Shield a plastic guard switch from knocks and dripping oil.

- The switch stands on a post's face, the datum: 54 mm wide, 40 mm deep, 78 mm high. Two M5 × 50 screws, 25 mm above and below its middle, hold it and need 6 mm of thread in the post's wall.
- A gate's armature meets one side of the switch; a cable leaves at the other. The hand changes from gate to gate, so both sides stay open.
- The clamping force of the screws must reach the switch.
- Sixty a year.

With both sides needed for armature and cable, only front, top and bottom can be covered. That is a plain U: 2 mm DC01, cut by laser and bent twice, the same for either hand.

The switch's own screws hold it through two 5.5 mm holes. Under their heads the sheet uses 2 mm, and 50 − 40 − 2 = 8 mm remains for the post's wall.

Inside, the U is 82 mm high. The 2 mm above and below the switch keep its square corners out of the bends. The legs stop 2 mm short of the post, so the screws press cover on switch and switch on post. At 52 mm the cover is 1 mm narrower than the switch at each side, clear of the armature.

CAD program (CadQuery, mm):

```python
"""Switch cover."""

import cadquery as cq

CLEAR = {3: 3.2, 4: 4.5, 5: 5.5, 6: 6.6, 8: 9, 10: 11, 12: 13.5, 16: 17.5, 20: 22}
SHEET = 2
BEND_R = 2
LATCH = (54, 40, 82)
LATCH_BOLT = 25


def channel(w, leg, length, t=SHEET, r=BEND_R):
    """Sheet bent to a U, w outside: its back lies on the XZ plane, and its two legs point to +y."""
    outside = (
        cq.Workplane("XY")
        .box(length, leg, w, centered=(True, False, True))
        .edges("|X and <Y")
        .fillet(r + t)
    )
    inside = (
        cq.Workplane("XY", origin=(0, t, 0))
        .box(length, leg, w - 2 * t, centered=(True, False, True))
        .edges("|X and <Y")
        .fillet(r)
    )
    return outside.cut(inside)


width, deep, high = LATCH
holes = (
    cq.Workplane("XZ", origin=(0, -deep, 0))
    .pushPoints([(0, -LATCH_BOLT), (0, LATCH_BOLT)])
    .circle(CLEAR[5] / 2)
    .extrude(SHEET)
)
cover = (
    channel(high + 2 * SHEET, deep, width - 2)
    .translate((0, -deep - SHEET, 0))
    .cut(holes)
)

result = cover
```
